A mower's engine hood has a roof that slopes to front and rear; this is the piece that closes its left side. Datum: the front end of its lower edge, x rearward, y inboard, z up.

The inside surface has its corners at (0, 0, 0), (728, 0, 0) and (420, 185.5, 101), and meets the roof along both slanting edges. The body's rail runs beside the lower edge: its inner face is at y -3.5, its top at z -2.5. Rain must not run in between them.

A rubber latch pulls on a keeper with two M4 screws, at x 556, 35.6 and 49.6 mm up the slope. A gas strut pushes with 150 N on a bracket, whose 70 mm foot stands inside at x 358, near the lower edge. Make 400 a year; people will lean on it.

Three corners make a flat triangle, so this is one laser-cut sheet with a single bend, in 1.5 mm DC01, which folds and welds easily.

The face slopes at 28.6 degrees. Along the lower edge the sheet is folded by another 61.4 degrees, to hang upright as a lip. This lip reaches z -11.5, which is 9 mm below the rail's top, and stands 2 mm inside the rail. It stiffens the long edge, near which the strut pushes and the latch pulls.

A bare lip does not keep rain out: water runs down the face and the lip, and drops through the open 2 mm gap into the body. So a strip of closed-cell EPDM sponge, 8 mm wide and 4 mm thick, is glued along the whole outside of the lip after painting, flush with its lower edge; the rail squeezes it to 2 mm and so shuts the gap. It is a soft grade, because it rubs down the rail each time the hood is shut.

The keeper's screws have 4.5 mm holes. The slanting edges are left plain for welding to the roof. The top corner and the lip's lower corners are rounded by 2 mm.

The model, in OpenSCAD:

```openscad
// Hood left. It is drawn where it stands on the mower: the brief's datum is at (-399, -336.5, 522.5), and the axes point the same way.

$fn = 96;
eps = 0.01;

PANEL = 1.5;
CLEAR_4 = 4.5;  // clearance hole, M4
HOOD_FRONT = -399;
HOOD_REAR = 329;
HOOD_Y = 336.5;
HOOD_Z = 522.5;
RIDGE_X = 21;
RIDGE_Y = 151;
RIDGE_Z = 623.5;
HOOD_LIP = 511;
LATCH_PIN = [157, 362, 533];
KEEPER_SCREWS = [53, 67];
CORNER_R = 2;

SIDE_SLOPE = atan2(RIDGE_Z - HOOD_Z, HOOD_Y - RIDGE_Y);
// height of the latch pin up the sloping face
LATCH_ON_FACE_Y = (HOOD_Y - LATCH_PIN[1]) * cos(SIDE_SLOPE)
                + (LATCH_PIN[2] - HOOD_Z) * sin(SIDE_SLOPE);

lip = 90 - SIDE_SLOPE;
high = (RIDGE_Z - HOOD_Z) / sin(SIDE_SLOPE);
lip_set = PANEL * tan(lip / 2);
x0 = HOOD_FRONT + (RIDGE_X - HOOD_FRONT) * lip_set / high;
x1 = HOOD_REAR + (RIDGE_X - HOOD_REAR) * lip_set / high;
deep = HOOD_Z - HOOD_LIP - lip_set;

// Round holes, to be cut from a profile.
module holes(d, places) {
    for (p = places)
        translate(p) circle(d = d);
}

// The sloping triangle, rounded only at the ridge.
module facet() {
    translate([0, -HOOD_Y, HOOD_Z])
        rotate([SIDE_SLOPE, 0, 0])
            linear_extrude(PANEL)
                difference() {
                    hull() {
                        translate([x0, lip_set - eps]) square([x1 - x0, eps]);
                        offset(r = CORNER_R) offset(delta = -CORNER_R)
                            polygon([[x0, lip_set], [x1, lip_set], [RIDGE_X, high]]);
                    }
                    holes(CLEAR_4, [for (d = KEEPER_SCREWS) [LATCH_PIN[0], LATCH_ON_FACE_Y + d]]);
                }
}

// The bend from the sloping face to the upright lip.
module fold() {
    translate([x0, PANEL - HOOD_Y, HOOD_Z - lip_set])
        rotate([90, 0, 90])
            rotate(90 + SIDE_SLOPE)
                rotate_extrude(angle = lip)
                    translate([PANEL, 0]) square([PANEL, x1 - x0]);
}

// The upright lip, with its lower corners rounded.
module flange() {
    translate([x0, -HOOD_Y, HOOD_Z - lip_set])
        rotate([90, 0, 0])
            linear_extrude(PANEL)
                hull() {
                    square([x1 - x0, eps]);
                    for (x = [CORNER_R, x1 - x0 - CORNER_R])
                        translate([x, CORNER_R - deep]) circle(CORNER_R);
                }
}

module hood_left() {
    union() {
        facet();
        fold();
        flange();  // after painting, a sponge strip 8 x 4 is glued along its outside
    }
}

hood_left();
```
